This piece backs a computer keyboard and hangs it in the upper case; 100,000 a year. Case datum: x from the middle, y rearward, z up.

The keyboard has its own axes, starting at (−170.5, 40, 16) and rising 13° rearward. In these the plate's top face lies at −1.0, under a stack 344 × 121 mm from (−3,−3). Screws of 2 mm go through into the key frame at x 5 to 335 by 55, y 19, 57 and 95. Leads of two lamps come through at (43.3,9.5) and (308,108), and a cable socket 35.3 × 5 mm at (306,87).

Case bosses for 2.9 mm screws face down at x −160, 0 and 158: y 30.9, z 14.1 in front, and y 161.8, z 41.8 behind.

Keystrokes reach 20 N. The frame must sit within 0.3 mm of its true place in the case, sideways and front to rear.

Stiffness comes first: the plate spans 131 mm between front and rear bosses. With 20 N in the middle shared by a 100 mm strip, 1 mm steel sees 39 MPa and bends about 0.5 mm. I stamp it from galvanised sheet in a progressive die.

The web slopes with the keyboard. Flanges 11 mm wide at front and rear are set level, so that the case screws pull square, and a 6 mm lip turned down along each stiffens the edge.

For position, ordinary holes (2.7 and 3.4 mm) would let the frame wander by more than the 0.3 mm allowed. So three holes in the rear row of frame screws are slots 2.2 mm wide, and the three rear case holes are slots 3.1 mm wide. The end slots lie along the row and fix front to rear; the middle ones lie across it and fix sideways. Each fit leaves 0.1 mm, 0.2 mm together. All other holes stay loose, so the screws never fight each other.

The model, in FreeCAD:

```python
"""Back plate."""

import math

import FreeCAD as App
import Part
from FreeCAD import Vector

CLEAR = 3.4
KEY_X, KEY_Y, KEY_Z, SLOPE = -170.5, 40, 16, 13
KEYBOARD = App.Placement(Vector(KEY_X, KEY_Y, KEY_Z), App.Rotation(Vector(1, 0, 0), SLOPE))
PITCH = 19
CAPS_AT = (2.75 * PITCH, 0.5 * PITCH)
POWER_LAMP = (308, 108)
CAPS_LAMP_X = -9
FRAME_L, FRAME_W, FRAME_MID = 344, 121, (169, 57.5)
CIRCUIT_T, FILM_T, PLATE_T, BEND_R = 0.8, 0.2, 1, 1
PLATE_SCREWS = [(5 + 55 * i, PITCH * j) for j in (1, 3, 5) for i in range(7)]
TAIL_AT = (306, 87)
TAIL_W = 31.25
PLATE_HOLE, LAMP_HOLE, TAIL_WINDOW = 2.7, 6, (TAIL_W + 7, 8, 1)
MOUNT_XS, MOUNT_FLANGE, MOUNT_LIP = (-160, 0, 158), 11, 6
PLATE_SLOT, MOUNT_SLOT, SLOT_TURNS = 2.2, 3.1, (0, 90, 0)
LOCATING_SCREWS = PLATE_SCREWS[-7::3]
PLAIN_SCREWS = [at for at in PLATE_SCREWS if at not in LOCATING_SCREWS]


def on_keyboard(x, y, z):
    return KEYBOARD.multVec(Vector(x, y, z))


CAPS_LAMP = (CAPS_AT[0] + CAPS_LAMP_X, CAPS_AT[1])
PLATE_TOP = -CIRCUIT_T - FILM_T
PLATE_FRONT, PLATE_REAR = (on_keyboard(FRAME_MID[0], FRAME_MID[1] + side * (FRAME_W / 2 + 1), PLATE_TOP - PLATE_T / 2) for side in (-1, 1))
MOUNTS = [Vector(x, edge.y + side * MOUNT_FLANGE / 2, edge.z + PLATE_T / 2) for side, edge in ((-1, PLATE_FRONT), (1, PLATE_REAR)) for x in MOUNT_XS]
FRONT_MOUNTS, REAR_MOUNTS = MOUNTS[:len(MOUNT_XS)], MOUNTS[len(MOUNT_XS):]


def plate_holes(screw, screws):
    """Cutter for round screw holes, the lamps' leads and the cable's socket."""
    width, height, radius = TAIL_WINDOW
    window = Part.makeBox(width, height, 3, Vector(TAIL_AT[0] - width / 2, TAIL_AT[1] - height / 2, -3))
    corners = [e for e in window.Edges if abs(e.tangentAt(e.FirstParameter).z) > 0.9]
    holes = [window.makeFillet(radius, corners)]
    holes += [Part.makeCylinder(screw / 2, 3, Vector(x, y, -3)) for x, y in screws]
    holes += [Part.makeCylinder(LAMP_HOLE / 2, 3, Vector(x, y, -3)) for x, y in (CAPS_LAMP, POWER_LAMP)]
    cutter = Part.makeCompound(holes)
    cutter.Placement = KEYBOARD
    return cutter


def slot(length, width, at, turn):
    """Cutter for a slot, going down from a point."""
    r = width / 2
    x = length / 2 - r
    outline = [
        Part.LineSegment(Vector(-x, -r, 0), Vector(x, -r, 0)),
        Part.Arc(Vector(x, -r, 0), Vector(x + r, 0, 0), Vector(x, r, 0)),
        Part.LineSegment(Vector(x, r, 0), Vector(-x, r, 0)),
        Part.Arc(Vector(-x, r, 0), Vector(-x - r, 0, 0), Vector(-x, -r, 0)),
    ]
    cutter = Part.Face(Part.Wire([edge.toShape() for edge in outline])).extrude(Vector(0, 0, -3))
    cutter.Placement = App.Placement(at, App.Rotation(Vector(0, 0, 1), turn))
    return cutter


PLATE_SECTION = [(PLATE_FRONT.y - MOUNT_FLANGE, PLATE_FRONT.z - MOUNT_LIP), (PLATE_FRONT.y - MOUNT_FLANGE, PLATE_FRONT.z), (PLATE_FRONT.y, PLATE_FRONT.z),
                 (PLATE_REAR.y, PLATE_REAR.z), (PLATE_REAR.y + MOUNT_FLANGE, PLATE_REAR.z), (PLATE_REAR.y + MOUNT_FLANGE, PLATE_REAR.z - MOUNT_LIP)]


def folded(section, thickness, length, radius=BEND_R):
    """Sheet folded along a section that starts upwards."""
    points = [Vector(PLATE_FRONT.x, y, z) for y, z in section]
    bend = radius + thickness / 2
    edges = []
    start = points[0]
    for before, corner, after in zip(points, points[1:], points[2:]):
        back = (before - corner).normalize()
        ahead = (after - corner).normalize()
        half = back.getAngle(ahead) / 2
        inwards = (back + ahead).normalize()
        reach = bend / math.tan(half)
        bend_start = corner + back * reach
        bend_middle = corner + inwards * (bend / math.sin(half) - bend)
        bend_end = corner + ahead * reach
        edges.append(Part.LineSegment(start, bend_start).toShape())
        edges.append(Part.Arc(bend_start, bend_middle, bend_end).toShape())
        start = bend_end
    edges.append(Part.LineSegment(start, points[-1]).toShape())
    profile = Part.makePlane(length, thickness, points[0] - Vector(length / 2, thickness / 2, 0)).OuterWire
    return Part.Wire(edges).makePipeShell([profile], True, False).removeSplitter()


plate = folded(PLATE_SECTION, PLATE_T, FRAME_L).cut(plate_holes(PLATE_HOLE, PLAIN_SCREWS))

for (x, y), turn in zip(LOCATING_SCREWS, SLOT_TURNS):
    cutter = slot(PLATE_HOLE, PLATE_SLOT, Vector(x, y, 0), turn)
    cutter.Placement = KEYBOARD.multiply(cutter.Placement)
    plate = plate.cut(cutter)

for at, turn in zip(REAR_MOUNTS, SLOT_TURNS):
    plate = plate.cut(slot(CLEAR, MOUNT_SLOT, at, turn))

for at in FRONT_MOUNTS:
    plate = plate.cut(Part.makeCylinder(CLEAR / 2, 4, at - Vector(0, 0, 2)))

result = plate.removeSplitter()
Part.show(result)
```
